This cover closes the oil-filled gearcase of a truck's drive wheel and carries the outer ends of three parallel shafts. Heights are from the wheel shaft's axis, depths outward from the joint face. The case's outline is three rounds of radius 112, 108 and 77 about the shafts at heights 0, 117.5 and 227.5, joined by tangents. It has M8 threads at (height, side) (-93, ±65), (10, ±113), (125, ±109) and (287, ±59), and 6 mm dowels at (65, ±111). The wheel shaft's taper bearing, 62 outside, bears at depth 5 and takes 7 kN. The middle shaft's bearing is 47 x 14 and takes about 4 kN; the top one is 42 x 12. A 148 mm brake sits on the top axis at depth 22, on three M6 screws at 66 radius, and reacts 32 N m. Its 119 mm disc rubs on the cover itself and must stay free of oil; the 20 mm shaft reaches it through a 20 x 30 x 5 seal. A 68 x 8 cap shuts the wheel shaft's bore, from depth 33 to 41. The oil needs M12 holes for level at (55, 82), drain at (-92, 0) and breather at (150, 70), with plus sides to the left as seen from outside. Sixty are needed each year.

Three bearing seats, a brake face and an oil-tight wall in one piece suit a casting. Ductile iron is stiff and takes threads well, and a sand pattern is a modest outlay at 60 a year. Walls have 1.5° of draft, and hubs run out in 3 mm fillets. The plate is 12 mm thick, with hubs only where bearings and brake need depth.

The joint face and the two inner bearing seats are machined first, then the outside. The 47 and 42 mm seats are 0.3 mm deeper than their bearings, so those shafts can grow with heat.

One dowel fits a 6.02 mm hole and centres the cover. The other fits a slot 1 mm longer than wide and only stops it turning, so the 222 mm between the dowels needs no tight tolerance.

The brake's tapped holes stop 5.5 mm short of the joint face and hold no path for oil. Behind the disc a 50 mm recess, 2 mm deep, catches any seepage past the seal, and a slot drains it downward.

The part in CadQuery (millimetres):

```python
"""Gearcase cover. x is the height and y the side; z runs outward from the wheel's middle, so the joint face lies at z = SPLIT."""

import math
import cadquery as cq

PINION_TEETH = 17
FIRST_TEETH = 93
WHEEL_TEETH = 77
FIRST_MODULE = 2
WHEEL_MODULE = 2.5
LAY_X = WHEEL_MODULE * (PINION_TEETH + WHEEL_TEETH) / 2
INPUT_X = LAY_X + FIRST_MODULE * (PINION_TEETH + FIRST_TEETH) / 2
CASE_ROUNDS = [(0, 112), (LAY_X, 108), (INPUT_X, 77)]
DRAFT = 1.5
CAST_R = 3
SPLIT = 112
COVER_TOP = 124
BRAKE_SEAT = 134
TAIL_TOP = 153
CASE_BOSS = 24  # round each screw and dowel, at the joint face
CASE_BOLTS = [(x, s * y) for x, y in ((-93, 65), (10, 113), (125, 109), (287, 59)) for s in (-1, 1)]
CASE_DOWELS, BREATHER = [(65, -111), (65, 111)], (150, 70)  # the breather's hole is the filler
DOWEL_HOLE, DOWEL_SLOT = 6.02, 1  # the cover is centred on the first dowel and clocked on the second, in a slot this much longer than wide
OIL_PLUGS = [(55, 82), (-92, 0)]  # level and drain; the first gear dips 26 and throws oil over the input shaft
BRAKE_D = 148
BRAKE_TAP = 12
BRAKE_SCREWS = [(66 * math.cos(math.radians(a)), 66 * math.sin(math.radians(a))) for a in (0, 120, 240)]
TAIL_BEARING = (30, 62, 17.25, 16)
TAIL_CUP_Z = 117
BRAKE_SEAL = (20, 30, 5)
TAIL_CAP = (68, 8)
BRAKE_SEAL_Z = 126.5
TAIL_CAP_Z = TAIL_TOP - TAIL_CAP[1]
DRAIN = (50, 6, 2)  # recess behind the brake's disc, the slot that drains it, and their depth
SEAT_PLAY = 0.015
LEAD_IN = 1
COVER_HUBS = [(84, TAIL_TOP), (60, 133)]
COVER_SEATS = [(LAY_X, 47 + SEAT_PLAY, SPLIT, 126.3), (INPUT_X, 42 + SEAT_PLAY, SPLIT, 124.3)]
TAIL_SEATS = [(0, TAIL_CAP[0], TAIL_TOP, TAIL_CAP_Z), (0, TAIL_BEARING[1] + SEAT_PLAY, TAIL_CAP_Z, TAIL_CUP_Z), (INPUT_X, BRAKE_SEAL[1], BRAKE_SEAT - DRAIN[2], BRAKE_SEAL_Z)]
COVER_WAYS = [(0, 54), (INPUT_X, 28)]
LAY_RELIEF = 38
PITCH = {3: 0.5, 4: 0.7, 5: 0.8, 6: 1, 8: 1.25, 10: 1.5, 12: 1.75, 16: 2}
TAP_DRILL = {3: 2.5, 4: 3.3, 5: 4.2, 6: 5, 8: 6.8, 10: 8.5, 12: 10.2, 16: 14}
CLEAR = {3: 3.4, 4: 4.5, 5: 5.5, 6: 6.6, 8: 9, 10: 11, 12: 13.5, 16: 17.5}


def tan(degrees):
    return math.tan(math.radians(degrees))


def polar(radius, degrees):
    return radius * math.cos(math.radians(degrees)), radius * math.sin(math.radians(degrees))


def rod(d, z0, z1, spots=((0, 0),)):
    return cq.Workplane("XY", origin=(0, 0, z0)).pushPoints(spots).circle(d / 2).extrude(z1 - z0)


def turned(corners):
    """A solid turned about z from (radius, z) corners."""
    return cq.Workplane("XZ").polyline(corners).close().revolve(360, (0, 0), (0, 1))


def tap(d, top, depth):
    """Blind tapped hole, drilled three pitches deeper."""
    drilled = depth + 3 * PITCH[d]
    r, drill_r = d / 2, TAP_DRILL[d] / 2
    return turned([
        (0, top),
        (r, top),
        (r, top - depth),
        (drill_r, top - depth),
        (drill_r, top - drilled),
        (0, top - drilled - drill_r / tan(59)),
    ])


def seat(d, mouth, floor, x, y=0, lead=LEAD_IN):
    """Bore with a lead-in at the mouth."""
    way, r = math.copysign(1, floor - mouth), d / 2
    return turned([(0, mouth), (r + lead, mouth), (r, mouth + way * lead), (r, floor), (0, floor)]).translate((x, y, 0))


SPOT_FACE = 28  # seats of the cover's screws


def pear(z, inset):
    """The gearcase's outline at z: three rounds and the tangents between them."""
    rounds = [(x, r - inset) for x, r in CASE_ROUNDS]
    turns = [math.degrees(math.acos((a[1] - b[1]) / (b[0] - a[0]))) for a, b in zip(rounds, rounds[1:])]

    def point(k, angle):
        return rounds[k][0] + polar(rounds[k][1], angle)[0], polar(rounds[k][1], angle)[1]

    return (
        cq.Workplane("XY", origin=(0, 0, z))
        .moveTo(*point(0, turns[0]))
        .threePointArc(point(0, 180), point(0, -turns[0]))
        .lineTo(*point(1, -turns[0]))
        .threePointArc(point(1, -sum(turns) / 2), point(1, -turns[1]))
        .lineTo(*point(2, -turns[1]))
        .threePointArc(point(2, 0), point(2, turns[1]))
        .lineTo(*point(1, turns[1]))
        .threePointArc(point(1, sum(turns) / 2), point(1, turns[0]))
        .close()
        .val()
    )


def drafted(inset, wide_z, narrow_z):
    narrow = inset + abs(wide_z - narrow_z) * tan(DRAFT)
    return cq.Workplane(obj=cq.Solid.makeLoft([pear(wide_z, inset), pear(narrow_z, narrow)], True))


def boss(d, wide_z, narrow_z, spots):
    return (
        cq.Workplane("XY", origin=(0, 0, wide_z))
        .pushPoints(spots)
        .circle(d / 2)
        .extrude(narrow_z - wide_z, taper=DRAFT)
    )


def hub(d, root_z, top_z, x, y=0):
    """A drafted boss with a fillet at its root."""
    r = d / 2
    reach = CAST_R * tan((90 - DRAFT) / 2)  # from the root's corner to the ends of its fillet
    up, inward = polar(reach, DRAFT)
    return (
        cq.Workplane("XZ")
        .moveTo(0, root_z - 1)
        .lineTo(r + CAST_R + 0.2, root_z - 1)
        .lineTo(r + CAST_R + 0.2, root_z)
        .lineTo(r + reach, root_z)
        .tangentArcPoint((r - inward, root_z + up), relative=False)
        .lineTo(r - (top_z - root_z) * tan(DRAFT), top_z)
        .lineTo(0, top_z)
        .close()
        .revolve(360, (0, 0), (0, 1))
        .translate((x, y, 0))
    )


def cover_casting():
    cover = (
        drafted(0, SPLIT, COVER_TOP)
        .union(boss(CASE_BOSS, SPLIT, COVER_TOP + 1, [*CASE_BOLTS, *CASE_DOWELS]))
        .union(boss(28, COVER_TOP, COVER_TOP + 1, [*OIL_PLUGS, BREATHER]))
    )
    for (x, _), (d, top) in zip(CASE_ROUNDS, [*COVER_HUBS, (BRAKE_D - 2, BRAKE_SEAT)]):
        cover = cover.union(hub(d, COVER_TOP, top, x))
    return cover


recess, slot, deep = DRAIN
cover = (
    cover_casting()
    .cut(rod(recess, BRAKE_SEAT - deep, BRAKE_SEAT, [(INPUT_X, 0)]))
    .cut(
        cq.Workplane("XY")
        .box(BRAKE_D / 2 + 2, slot, deep, centered=(False, True, False))
        .translate((INPUT_X - BRAKE_D / 2 - 2, 0, BRAKE_SEAT - deep))
    )
)
for x, d, mouth, floor in (*COVER_SEATS, *TAIL_SEATS):
    cover = cover.cut(seat(d, mouth, floor, x))
for x, d in COVER_WAYS:
    cover = cover.cut(rod(d, SPLIT, TAIL_TOP, [(x, 0)]))
cover = (
    cover.cut(rod(LAY_RELIEF, SPLIT, COVER_SEATS[0][3] + 1, [(LAY_X, 0)]))
    .cut(rod(SPOT_FACE, COVER_TOP + 1, BRAKE_SEAT, CASE_BOLTS))
    .cut(rod(CLEAR[8], SPLIT, BRAKE_SEAT, CASE_BOLTS))
    .cut(seat(DOWEL_HOLE, SPLIT, BRAKE_SEAT, *CASE_DOWELS[0], lead=0.5))
)

dowel_x, dowel_y = CASE_DOWELS[1]
cover = cover.cut(
    cq.Workplane("XY", origin=(dowel_x, dowel_y, SPLIT))
    .slot2D(DOWEL_SLOT + DOWEL_HOLE, DOWEL_HOLE, 90)
    .extrude(BRAKE_SEAT - SPLIT)
)
cover = cover.edges(
    cq.selectors.BoxSelector(
        (dowel_x - 5, dowel_y - 5, SPLIT - 0.1),
        (dowel_x + 5, dowel_y + 5, SPLIT + 0.1),
        boundingbox=True,
    )
).chamfer(0.5)

cover = cover.cut(rod(12, SPLIT, BRAKE_SEAT, [*OIL_PLUGS, BREATHER]))
for x, y in BRAKE_SCREWS:
    cover = cover.cut(tap(6, BRAKE_SEAT, BRAKE_TAP).translate((INPUT_X + x, y, 0)))

result = cover
```
